A pool floor cleaner sweeps dirt toward its intake with two brushes, one ahead of the intake and one behind it. Design one brush that serves in both places.

- It hangs on a bar with three studs at a pitch of 40.5 mm, 10 mm above the floor. Each stud has a neck 3.2 mm across and 1.4 mm long, then a 5 mm head.
- The front brush has its bar on its front face, the rear brush on its rear face. Both must trail to the rear.
- The bar is 9.5 mm thick and its underside is 7.5 mm above the floor. There the cleaner's belly is 13 mm above the floor.
- With the body level, the tip just touches the floor. When the body pitches, the floor pushes the rear brush's tip up by about 5 mm.
- Soft vinyl liner, with folds; chlorinated water.
- 200,000 a year.

The brush must follow folds without scratching, so it is a comb of soft tabs, injection moulded in TPE.

The stud necks set the sheet at 1.4 mm. Its upright root is flat on both faces, so the bar can lie on either side and one mould serves both places. The three holes are 3.12 mm, a light squeeze on the necks; they stretch over the heads.

Below the root the sheet bends with an inner radius of 4.5 mm and trails to 15 mm from the front face, falling at 8° to the floor. The bend starts 7.2 mm up, just below the bar's underside, so the rear brush can pass under its bar. A tip pushed up by 5 mm still clears it.

Six tabs, 11.8 mm wide at a pitch of 17.8 mm, bend separately over folds. The slits stop in the bend, so the root stays one strip 100.8 mm long. Rounded tab corners spare the liner.

The model, in CadQuery:

```python
"""Brush."""

from math import cos, radians, sin, tan
import cadquery as cq

GRIP = 0.08
TABS, TAB_W, TAB_PITCH = 6, 11.8, 17.8
BRUSH_T, BRUSH_TOP, BRUSH_BEND, BRUSH_TRAIL, BRUSH_SLOPE = 1.4, 12.8, 4.5, 15, 8
STUD_PITCH = 40.5
STUD_D = 3.2
STUD_Z = 10


def polar(r, angle):
    return r * cos(radians(angle)), r * sin(radians(angle))


def lean(height, angle):
    return height * tan(radians(angle))


def brush_face(r):
    """Root, start of the bend, its middle and its end, and the tip of the brush's face that bends at radius r."""
    outer = BRUSH_BEND + BRUSH_T
    high = outer / cos(radians(BRUSH_SLOPE)) + lean(BRUSH_TRAIL - outer, BRUSH_SLOPE)
    bend = [(outer + y, high + z) for y, z in (polar(r, 180 + share * (90 - BRUSH_SLOPE)) for share in (0, 0.5, 1))]
    return [(outer - r, BRUSH_TOP), *bend, (BRUSH_TRAIL, bend[2][1] - lean(BRUSH_TRAIL - bend[2][0], BRUSH_SLOPE))]


def make_brush():
    """A comb of six soft tabs that trail on the floor; its root's front face lies at y = 0."""
    half = (TABS - 1) * TAB_PITCH / 2 + TAB_W / 2
    front, back = brush_face(BRUSH_BEND + BRUSH_T), brush_face(BRUSH_BEND)
    brush = (
        cq.Workplane("YZ")
        .moveTo(*front[0])
        .lineTo(*back[0])
        .lineTo(*back[1])
        .threePointArc(back[2], back[3])
        .lineTo(*back[4])
        .lineTo(*front[4])
        .lineTo(*front[3])
        .threePointArc(front[2], front[1])
        .close()
        .extrude(half, both=True)
    )
    root = cq.Workplane("XY").box(2 * half, 2 * (BRUSH_T + 0.6), BRUSH_TOP, centered=(True, True, False))
    comb = (
        cq.Workplane("XY")
        .center(0, BRUSH_TRAIL / 2 - 1.5)
        .rarray(TAB_PITCH, 1, TABS, 1)
        .rect(TAB_W, BRUSH_TRAIL + 3)
        .extrude(BRUSH_TOP)
        .edges("|Z")
        .fillet(1.8)
        .union(root)
    )
    studs = (
        cq.Workplane("XZ")
        .center(0, STUD_Z)
        .rarray(STUD_PITCH, 1, 3, 1)
        .circle(STUD_D / 2 - GRIP / 2)
        .extrude(-BRUSH_T)
    )
    return brush.intersect(comb).cut(studs)


result = make_brush()
```
